Two levers of a hand tool cross in steel discs, each 6 mm thick and 27 mm across, that lie face to face; one pin has to join them for good while they swing 40° on each other. Taking the contact plane as z = 0, the outer faces are at z = ±6 and nothing may stand proud of them. Both discs can be bored and sunk to suit, one may be fixed to the pin, and the other must turn freely with no more than 0.1 mm of play, under 5,300 N across the joint in a hard cut, in rain and oil, in 100,000 tools a year.

If a plain pin were upset at its end, it could clamp both discs and stop the swing. A stepped rivet avoids that. Its 9.95 mm shoulder seats on the fixed disc at z = 0, so setting the tail squeezes only that disc. The other disc turns on the shoulder in a 10 mm bore, with 0.05 mm of play.

The 8 mm shank carries 5,300 / 50.3 = 105 MPa in shear. The head, 11.9 mm across and 2 mm high, lies in a counterbore 2.05 mm deep, which leaves 0.05 mm of end play. The tail fills a 90° countersink 11 mm across, flush with the face.

At this volume the rivet is cold headed from 23MnB4. It is hardened and ground where it bears, and the tail stays soft enough to upset.

CAD program (FreeCAD, mm):

```python
"""Rivet. As set: the shoulder seats on the fixed disc, below z = 0, so that the disc above stays free under the head."""

import FreeCAD as App
import Part
from FreeCAD import Vector

THICK = 12
FACE = THICK / 2
HEAD_D = 12
HEAD_H, PIVOT_D, SHANK_D, TAIL_D = 2, 10, 8, 11  # counterbored head and countersunk tail
PLAY = 0.05  # across the shoulder, and a side round the head; the play under the head comes from the counterbore's depth

head, pivot, shank, tail = HEAD_D / 2 - PLAY, (PIVOT_D - PLAY) / 2, SHANK_D / 2, TAIL_D / 2
sink = tail - shank
result = Part.makeCone(tail, shank, sink, Vector(0, 0, -FACE)).multiFuse([
    Part.makeCylinder(shank, FACE - sink, Vector(0, 0, sink - FACE)),
    Part.makeCylinder(pivot, FACE - HEAD_H),
    Part.makeCylinder(head, HEAD_H, Vector(0, 0, FACE - HEAD_H)),
]).removeSplitter()
Part.show(result)
```
